- Covers the servo drive on the front of an exoskeleton's right hip housing.
- Datum: centre of the drive's seat on the housing's front face.
- Servo drive: 48 high, 25 wide; with its plugs it stands 14 mm forward. Its plate is 2 mm thick, with screw holes 21 mm above and below centre over M3 threads in the housing.
- Motor leads come out of a notch 14 to 22 mm outboard, 6 mm below centre.
- Two sockets for 6 mm harnesses lie 11 mm below centre, 6 mm to either side. On this hip only the outboard one is used; its harness leaves downward 10 mm in front of the seat.
- Hip axis: 36 mm behind the seat, 6 mm below centre. A leg bar sweeps round it at 90 mm radius and needs a 25 mm finger gap.
- The leg's arm passes 23 mm inboard of centre. No finger may be drawn into the corner under the cover.
- The housing's lower edge is 47 mm below centre.
- Indoor knocks. Five a year.

Five covers a year, each with posts, slots and a slanting fin, don't justify a mould, so this is printed in PA12, open side up. The walls are 1.5 mm.

The cover is 58 mm high and reaches 24 mm outboard, over the leads' notch, and 17 mm inboard, 6 mm short of the passing arm. It is 19 mm deep, which leaves 3.5 mm over the plugs for wires. Its top front corner is then √(55² + 35²) = 65 mm from the hip axis, and the bar at 90 mm keeps its 25 mm gap.

Below the inner wall a 3 mm thick fin slopes down to the housing's lower corner. It fills the place where the arm could trap a finger, and pushes the finger out instead.

Two hollow posts take the M3 screws, whose heads sit 15 mm in front of the seat, below the surface. The posts are slim further in, where the harness passes. Two slots in the bottom wall are open towards the housing, so the cover goes on over a harness already plugged in. The inboard slot stays empty here; the left cover, of which this is the mirror image, needs both.

The part in build123d (millimetres):

```python
"""Right hip cover."""

import math
from build123d import *

CLEAR = {3: 3.4, 4: 4.5, 5: 5.5, 6: 6.6, 8: 9}  # ISO 273, medium
CASE_R = 2
HOUSING_Y = {"hip": (-41, 44), "knee": (-42, 66)}
SERVO_PLATE = 2
SERVO_H = 7
SERVO_HOLES = 42
BUS_IN = (-11, -6)
BUS_OUT = (-11, 6)
SERVO_PLUGS = {  # width and length of the nose, then of the body, and the body's height; none goes into another's socket
    "Bus plug": ((8, 8), (10, 10, 6)), "Motor plug": ((3.8, 9), (4.8, 12, 4.6)), "Feedback plug": ((2.8, 11), (4.8, 12, 7)),
    "Stacking header": ((6, 4.2), (6.4, 4.4, 10))}
HIP_SERVO_AT = (6, 28)  # y and z on the housing's front
HIP_COVER_L, HIP_COVER_OUT, HIP_COVER_IN, HIP_COVER_H = 58, 24, 17, 19
HIP_COVER_WALL, HIP_COVER_BEVEL, HIP_COVER_SEAT = 1.5, 7, 15
HIP_COVER_FIN = 3  # fills the corner under the cover, so that the passing arm pushes a finger out of it
HARNESS_D = 6
UP = (Align.CENTER, Align.CENTER, Align.MIN)
DOWN = (Align.CENTER, Align.CENTER, Align.MAX)
Y = Vector(0, 1, 0)


def sin(degrees):
    return math.sin(math.radians(degrees))


def cos(degrees):
    return math.cos(math.radians(degrees))


def on(frame, points):
    """Places on the face z = 0 of a frame."""
    return [frame * Pos(x, y) for x, y in points]


def circle_of(diameter, count, first=0):
    return [(diameter / 2 * cos(first + 360 * n / count), diameter / 2 * sin(first + 360 * n / count)) for n in range(count)]


def drill(places, d, depth):
    with Locations(*places):
        Cylinder(d / 2, depth, align=DOWN, mode=Mode.SUBTRACT)


SERVO_SCREWS = circle_of(SERVO_HOLES, 2)
WIRE_H = SERVO_H + SERVO_PLUGS["Bus plug"][1][2] / 2


def make_left_hip_cover():
    """x is up, y towards the wearer, z to the front."""
    half, wall = HIP_COVER_L / 2, HIP_COVER_WALL
    with BuildPart() as cover:
        with BuildSketch() as outline:
            Polygon((-half, -HIP_COVER_OUT), (half, -HIP_COVER_OUT), (half, HIP_COVER_IN), (-half, HIP_COVER_IN), align=None)
            chamfer(outline.vertices().group_by(Axis.X)[-1], HIP_COVER_BEVEL)
            fillet(outline.vertices(), 3)
        extrude(amount=HIP_COVER_H)
        chamfer(cover.edges().group_by(Axis.Z)[-1], 1)
        with BuildSketch():
            offset(outline.sketch, -wall)
        extrude(amount=HIP_COVER_H - wall, mode=Mode.SUBTRACT)
        with BuildSketch(Plane.XZ.offset(-HIP_COVER_IN)):  # the fin, down to the housing's corner
            foot = HOUSING_Y["hip"][0] + CASE_R - HIP_SERVO_AT[0]
            Polygon((foot, 0), (wall - half, 0), (wall - half, HIP_COVER_H - 1), (-half, HIP_COVER_H - 1), (foot, wall), align=None)
        extrude(amount=HIP_COVER_FIN, dir=-Y)
        with Locations(*on(Pos(0, 0, SERVO_PLATE), SERVO_SCREWS)):
            Cylinder(3, HIP_COVER_H - SERVO_PLATE - wall, align=UP)  # slim where the harnesses pass
        with Locations(*on(Pos(0, 0, HIP_COVER_H - wall), SERVO_SCREWS)):
            Cylinder(4.3, HIP_COVER_H - HIP_COVER_SEAT - 0.4, align=DOWN)
        drill(on(Pos(0, 0, HIP_COVER_H), SERVO_SCREWS), 6, HIP_COVER_H - HIP_COVER_SEAT)
        drill(on(Pos(0, 0, HIP_COVER_SEAT), SERVO_SCREWS), CLEAR[3], HIP_COVER_SEAT)
        with BuildSketch(Plane.XY.offset(HIP_COVER_H)):  # window over the bus plug
            with Locations((BUS_IN[0] - 1, BUS_IN[1] - 5)):
                RectangleRounded(13, 15, 1)
        extrude(amount=-wall, mode=Mode.SUBTRACT)
        for _, y in (BUS_IN, BUS_OUT):  # the harnesses leave downward
            with BuildSketch(Plane.YZ.offset(-half)):
                with Locations((y, 0)):
                    SlotCenterToCenter(2 * WIRE_H, HARNESS_D + 0.4, rotation=90)
            extrude(amount=wall, mode=Mode.SUBTRACT)
    return cover.part


part = make_left_hip_cover()

with BuildPart() as piece:
    mirror(part, Plane.XZ)

result = piece.part
```
